Mortar leaves a hand-held pointing gun through this part, which lays it as a flat ribbon into masonry joints about 10 mm wide.

- It fits the front of a steel barrel, 38 mm outside and 34 mm inside, with a flat end face that must seal against it.
- The barrel has four left-hand grooves at 12 mm lead, 0.8 mm deep with rounded roots and 45° flanks. They start at the end face and run back 10 mm.
- Fitted and removed by hand. The ribbon must be settable level or upright, equally tight.
- Mortar swirls clockwise as seen from behind, and must not loosen it.
- Pressure up to 2 bar; sand grains up to 3 mm must not bridge in the outlet.
- Cement, grit and daily rinsing.
- 4,000 a year.

Polypropylene resists cement, rinses clean and is elastic. That last point lets the thread be moulded complete and pushed off the core: the ribs stand 0.8 mm high at the shoulder, where the socket measures 38.3 mm. Draft widens it toward the rim, so the rearmost ribs must pass 38.5 mm of core, a stretch of 1.8 / 36.7 = 4.9 %. They are round with 45° flanks, so they ride out without tearing.

Four ribs match the barrel's four starts. Begun one start further on, the nozzle seats a quarter turn round, so the slot lies level or upright. The left-hand thread tightens with the swirl.

The 14 mm socket ends in a shoulder that seals on the barrel's face. From there the passage only narrows, so no ledge catches mortar, down to a slot 27 mm wide and 9.5 mm high, three times the largest grain. Two hollow flanks flatten the outside to match and keep the walls there near 2 mm. The tip is 13.5 mm thick, so it rides on a 10 mm joint.

CAD program (FreeCAD, mm):

```python
"""Nozzle. x runs forward from its rear rim; the barrel's end face seats at x = 14. Only thread() counts from that face."""

from math import hypot, sin, sqrt, tan

import FreeCAD as App
import Part
from FreeCAD import Vector

BARREL_D = 38
BARREL_WALL = 2
BORE = BARREL_D - 2 * BARREL_WALL
STARTS = 4
THREAD_LEAD = 12
RIBS_X = (-8, -3)
THREAD_DEPTH, THREAD_R, THREAD_PLAY = 0.8, 0.8, 0.15  # flanks of 45 degrees, round and shallow, so that it strips off the mould's core
NOZZLE_L, COLLAR_D, COLLAR_L, TIP_D, TIP_H = 49, 42, 15, 31, 13.5
RIM_D, RIM_L, SCOOP_R, SCOOP_EDGE = 43, 1.2, 52, 0.6
SOCKET_L, THROAT_L, NOZZLE_WALL, NOZZLE_DRAFT = 14, 25, 2, 0.25  # draft in mm a side along the collar

ORIGIN = Vector(0, 0, 0)
X, Y, Z = Vector(1, 0, 0), Vector(0, 1, 0), Vector(0, 0, 1)


def rounded(points, corner, radius):
    """The polygon through the points, with one corner rounded."""
    i = points.index(corner)
    others = [Vector(x, y, 0) for x, y in points[i + 1:] + points[:i]]
    corner = Vector(corner[0], corner[1], 0)
    back = (others[-1] - corner).normalize()
    ahead = (others[0] - corner).normalize()
    half_angle = back.getAngle(ahead) / 2
    start = corner + back * (radius / tan(half_angle))
    end = corner + ahead * (radius / tan(half_angle))
    middle = corner + (back + ahead).normalize() * (radius / sin(half_angle) - radius)
    sides = Part.makePolygon([end] + others + [start]).Edges
    return Part.Face(Part.Wire(sides + [Part.Arc(start, middle, end).toShape()]))


def thread(root, start, end):
    """The four ridges of the nozzle thread, along X from start to end; x = 0 is the barrel's mouth."""
    apex = root - THREAD_R * (sqrt(2) - 1)
    high = root - apex + THREAD_DEPTH + NOZZLE_DRAFT
    path = Part.Wire(Part.makeHelix(THREAD_LEAD, end - start, root, 0, True))
    section = rounded([(apex, 0), (apex + high, -high), (apex + high, high)], (apex, 0), THREAD_R)
    section = section.rotated(ORIGIN, X, 90)
    ridge = path.makePipeShell([section.OuterWire], True, True)
    return [
        ridge.rotated(ORIGIN, Z, 360 * (i / STARTS - start / THREAD_LEAD))
        .rotated(ORIGIN, Y, 90)
        .translated(Vector(start, 0, 0))
        for i in range(STARTS)
    ]


def scoops(wall):
    """The two hollow flanks that flatten the nozzle, seen from the side; with wall, those of its passage."""
    dx, dz = NOZZLE_L - COLLAR_L, (TIP_H - COLLAR_D) / 2
    chord = hypot(dx, dz)
    rise = sqrt(SCOOP_R**2 - chord**2 / 4)
    x = (COLLAR_L + NOZZLE_L) / 2 - rise * dz / chord
    z = (COLLAR_D + TIP_H) / 4 + rise * dx / chord
    return [
        Part.makeCylinder(SCOOP_R + wall, 2 * COLLAR_D, Vector(x, -COLLAR_D, side * z), Y)
        for side in (1, -1)
    ]


def scooped(half, wall):
    """The half profile turned about X and flattened by the scoops, their edges rounded."""
    solid = half.revolve(ORIGIN, X, 360).cut(scoops(wall))
    edges = [
        edge
        for face in solid.Faces
        if isinstance(face.Surface, Part.Cylinder)
        for edge in face.Edges
        if isinstance(edge.Curve, Part.BSplineCurve)
    ]
    return solid.makeFillet(SCOOP_EDGE, edges)


def nozzle_passage():
    half = rounded(
        [(0, 0), (NOZZLE_L, 0), (NOZZLE_L, TIP_D / 2 - NOZZLE_WALL), (THROAT_L, BORE / 2), (0, BORE / 2 + 2 * NOZZLE_DRAFT)],
        (THROAT_L, BORE / 2),
        COLLAR_D,
    )
    return scooped(half, NOZZLE_WALL)


def nozzle_body():
    half = rounded(
        [
            (0, 0),
            (NOZZLE_L, 0),
            (NOZZLE_L, TIP_D / 2),
            (COLLAR_L, COLLAR_D / 2),
            (2 * RIM_L, COLLAR_D / 2 + NOZZLE_DRAFT),
            (RIM_L, RIM_D / 2 - NOZZLE_DRAFT / 4),
            (0, RIM_D / 2),
        ],
        (COLLAR_L, COLLAR_D / 2),
        COLLAR_D,
    )
    return scooped(half, 0)


def nozzle_room():
    """The passage, and the socket with its thread."""
    socket = BARREL_D / 2 + THREAD_PLAY
    ribs = thread(socket - THREAD_DEPTH, *RIBS_X)
    half = Part.makePolygon([
        ORIGIN,
        Vector(SOCKET_L, 0, 0),
        Vector(SOCKET_L, socket, 0),
        Vector(0, socket + NOZZLE_DRAFT, 0),
        ORIGIN,
    ])
    room = Part.Face(half).revolve(ORIGIN, X, 360)
    for rib in ribs:
        room = room.cut(rib.translated(Vector(SOCKET_L + THREAD_PLAY, 0, 0)))  # drawn up tight, on the front flanks
    return room.fuse(nozzle_passage())


result = nozzle_body().cut(nozzle_room())
Part.show(result)
```
